- Closes one side of a gear reducer, carries an output bearing and gives the machine a mounting face.
- All positions run outward along the output axis from the wheel's middle.
- Housing: 85 mm bore with a lead-in 1.5 mm long, seat at 31 mm, eight M5 tapped holes on radius 47.5 mm, first at 22.5°. The recess round the seat is 109 mm across.
- Bearing: 68 mm outside, from 21 to 36 mm, with a 0.3 mm shim behind it and 0.02 mm play.
- O-ring: 80 × 2 mm, sealing against the housing's 85 mm bore.
- Lip seal: 62 × 7 mm, outer face at 45.5 mm.
- Machine or torque arm: face at 43.5 mm, 70 mm spigot up to 46 mm, four M8 on 85 mm at 45°, 12 mm of thread.
- Load: up to 5,800 N radial and 320 N axial from the bearing.
- Must hold oil in at about 90 °C.
- Quantity: 60,000 a year.

Sixty thousand a year pays for a die, so the cover is A380, die-cast, painted and turned on both sides.

The bearing seat lies largely inside the 85 mm spigot, so radial load goes outward into the housing bore and hardly bends the plate. The O-ring groove, the tip chamfer and the housing's lead-in leave about 5.3 mm of spigot in contact, where 5,800 N is about 13 MPa.

A shoulder at 36.32 mm backs the shim and leaves the 0.02 mm play. Its other side stops the seal.

The outer body has eight lobes with scallops between them, which give the M5 screw heads room. Four lobes hold the M8 threads; the other four are hollow to keep the casting even. Pockets cored round the bearing do the same, at the price of walls down to about 1.5 mm, and 0.9 mm at the bearing bore's lead-in, which need a load test.

The model, in CadQuery:

```python
"""Side cover."""

import math
import cadquery as cq

STOCK, DRAFT, BLEND = 0.5, 1.5, 0.8  # of the die casting: left for turning, degrees, radius at the lobes' roots and in their hollows
SLIP = 0.03
END_PLAY = 0.02
EDGE = 0.5
LEAD_IN = 1
OUTPUT_BEARING = (40, 68, 15)
OUTPUT_SEAL = (40, 62, 7)
COVER_SHIM = (55, 68, 0.3)
SEAL_STOP = 1.5
GLAND_W = 2.65
GLAND_DEPTH = 1.5
OUTPUT_BEARING_AT = 21
OUTPUT_SEAL_AT = 45.5
COVER_GLAND_AT = 25
COVER_SHIM_AT = OUTPUT_BEARING_AT + OUTPUT_BEARING[2]
SCREW_HOLE = 5.5
COVER_SCREWS = (47.5, 8, 22.5)
SIDE_TAP = (8, 6.8, 12, 14)
SEAT_Y = 31
WHEEL_BORE = 85
COVER_R, PLATE_Y, SIDE_Y, SIDE_SPIGOT, SIDE_HOLES = 52.5, 35.5, 43.5, 70, (42.5, 4, 45)
STAR_R, SCALLOP_AT, SCALLOP_R, LOBE_WALL, LOBE_POCKET_W = 50, 56, 16, 2, 19
HUB_Y = 46


def tan(degrees):
    return math.tan(math.radians(degrees))


def turned(points):
    """Revolves a closed (radius, height) outline about the Z axis."""
    return cq.Workplane("XZ").polyline(points).close().revolve(360, (0, 0, 0), (0, 1, 0))


def around(tool, radius, count, start=0):
    """Copies of a body, evenly spaced round the Z axis."""
    places = cq.Workplane("XY").polarArray(radius, start, 360, count)
    return places.eachpoint(lambda place: tool.val().moved(place), True)


def solid(points):
    """Closes a (radius, height) contour along the axis."""
    return [(0, points[0][1]), *points, (0, points[-1][1])]


def boss(radius, tip, root):
    """The outline of a round boss that widens by the draft from its tip to its root."""
    return solid([(radius, tip), (radius + abs(root - tip) * tan(DRAFT), root)])


def mouth(radius, at, way=1, length=LEAD_IN):
    """The 30 degree lead-in of a bore that opens toward way."""
    return [(radius + length * tan(30), at), (radius, at - way * length)]


def gland(spigot_d, at):
    r, start = spigot_d / 2 - GLAND_DEPTH, at - GLAND_W / 2
    return turned([(r, start), (r + 2, start), (r + 2, start + GLAND_W), (r, start + GLAND_W)])


def spigot(diameter, tip, root):
    """The contour of a spigot that slips into a bore, from its chamfered tip."""
    r, way = (diameter - SLIP) / 2, math.copysign(1, root - tip)
    return [(r - EDGE, tip), (r, tip + way * EDGE), (r, root)]


def seal_seat(seal, at, face):
    """The contour of a lip seal's bore, from its mouth in a face to the edge of the shoulder that the seal is pressed against."""
    r, floor = seal[1] / 2, at - seal[2]
    return [*mouth(r, face), (r, floor), (r - SEAL_STOP, floor)]


def blade(radius, width, depth, tip):
    """A tapered core along an arc of 32 degrees, with round ends."""
    top, root_w, tip_w = tip + depth, width / 2, width / 2 - depth * tan(2 * DRAFT)
    arc = (
        cq.Workplane("XZ")
        .polyline([(radius - root_w, tip), (radius + root_w, tip), (radius + tip_w, top), (radius - tip_w, top)])
        .close()
        .revolve(32, (0, 0, 0), (0, 1, 0))
        .rotate((0, 0, 0), (0, 0, 1), -16)
    )
    end = (
        cq.Workplane("XZ")
        .polyline([(radius, tip), (radius + root_w, tip), (radius + tip_w, top), (radius, top)])
        .close()
        .revolve(180, (radius, 0, 0), (radius, 1, 0))
        .rotate((0, 0, 0), (0, 0, 1), 16)
    )
    return arc.union(end).union(end.mirror("XZ"))


def lobe_pocket(face):
    """The drafted hollow of one lobe, with a blended floor."""
    narrowing = (face - PLATE_Y) * tan(2 * DRAFT)
    half_w, inner, outer = LOBE_POCKET_W / 2, SIDE_SPIGOT / 2 + LOBE_WALL, STAR_R - LOBE_WALL
    scallop = SCALLOP_R + LOBE_WALL
    return (
        cq.Workplane("YZ")
        .polyline([(-half_w, face), (half_w, face), (half_w - narrowing, PLATE_Y), (narrowing - half_w, PLATE_Y)])
        .close()
        .extrude(-STAR_R)
        .intersect(turned([(inner, face), (outer, face), (outer - narrowing, PLATE_Y), (inner + narrowing, PLATE_Y)]))
        .cut(around(turned(solid([(scallop, face), (scallop + narrowing, PLATE_Y)])), SCALLOP_AT, *COVER_SCREWS[1:]))
        .edges("not >Z")
        .fillet(BLEND)
    )


def cover_casting():
    tip, seat, face, end = OUTPUT_BEARING_AT - STOCK, SEAT_Y - STOCK, SIDE_Y + STOCK, HUB_Y + STOCK

    # eight lobes between the screws
    star = (
        cq.Sketch()
        .circle(STAR_R)
        .parray(SCALLOP_AT, 0, 360, COVER_SCREWS[1])
        .circle(SCALLOP_R, mode="s")
        .reset()
        .vertices()
        .fillet(1.5)
    )
    lobes = (
        cq.Workplane("XY", origin=(0, 0, PLATE_Y))
        .transformed(rotate=(0, 0, COVER_SCREWS[2]))
        .placeSketch(star)
        .extrude(face - PLATE_Y, taper=DRAFT)
    )
    cover = (
        turned(solid([(COVER_R, seat), (COVER_R - 0.2, PLATE_Y - EDGE), (COVER_R - 0.2 - EDGE, PLATE_Y)]))
        .union(turned(boss(WHEEL_BORE / 2 + STOCK, tip, seat)))
        .union(lobes)
        .union(turned(boss(SIDE_SPIGOT / 2 + STOCK, end, face)))
    )
    # the root of the lobes, without the rim of the plate
    cover = (
        cover.edges()
        .filter(lambda e: abs(e.Center().z - PLATE_Y) < 0.1 and e.Length() < STAR_R)
        .fillet(BLEND)
    )

    # the four without a thread are hollow
    cover = cover.cut(around(lobe_pocket(face), 0, 4))

    # blades that hollow the cover round its bearing, shorter under the threads, and a pin on either side of each thread
    radius = OUTPUT_BEARING[1] / 2 + 3.5
    for start, depth in ((0, 9), (SIDE_HOLES[2], 6)):
        cover = cover.cut(around(blade(radius, 3, depth, tip), 0, SIDE_HOLES[1], start))
    pin = turned(solid([(2, tip), (2 - 15 * tan(DRAFT), tip + 15)]))
    for beside in (-12, 12):
        cover = cover.cut(around(pin, radius, SIDE_HOLES[1], SIDE_HOLES[2] + beside))
    return cover


COVER_SHOULDER = COVER_SHIM_AT + COVER_SHIM[2] + END_PLAY
COVER_INNER = [*spigot(WHEEL_BORE, OUTPUT_BEARING_AT, SEAT_Y), (COVER_R + 2, SEAT_Y)]
COVER_OUTER = [*spigot(SIDE_SPIGOT, HUB_Y, SIDE_Y), (COVER_R, SIDE_Y)]
COVER_BORE = [*mouth(OUTPUT_BEARING[1] / 2, OUTPUT_BEARING_AT, -1), (OUTPUT_BEARING[1] / 2, COVER_SHOULDER),
              (OUTPUT_SEAL[1] / 2 - SEAL_STOP, COVER_SHOULDER)]
COVER_SEAL_SEAT = seal_seat(OUTPUT_SEAL, OUTPUT_SEAL_AT, HUB_Y)

cover = (
    cover_casting()
    .intersect(turned([*COVER_INNER, *COVER_OUTER[::-1], *COVER_SEAL_SEAT, *COVER_BORE[::-1]]))
    .cut(gland(WHEEL_BORE, COVER_GLAND_AT))
)
cover = (
    cover.copyWorkplane(cq.Workplane("XY", origin=(0, 0, PLATE_Y)))
    .polarArray(COVER_SCREWS[0], COVER_SCREWS[2], 360, COVER_SCREWS[1])
    .hole(SCREW_HOLE, PLATE_Y - SEAT_Y)
)
thread, drill, thread_depth, drill_depth = SIDE_TAP
cover = (
    cover.copyWorkplane(cq.Workplane("XY", origin=(0, 0, SIDE_Y)))
    .polarArray(SIDE_HOLES[0], SIDE_HOLES[2], 360, SIDE_HOLES[1])
    .hole(thread, thread_depth)
    .polarArray(SIDE_HOLES[0], SIDE_HOLES[2], 360, SIDE_HOLES[1])
    .hole(drill, drill_depth)
)

result = cover
```
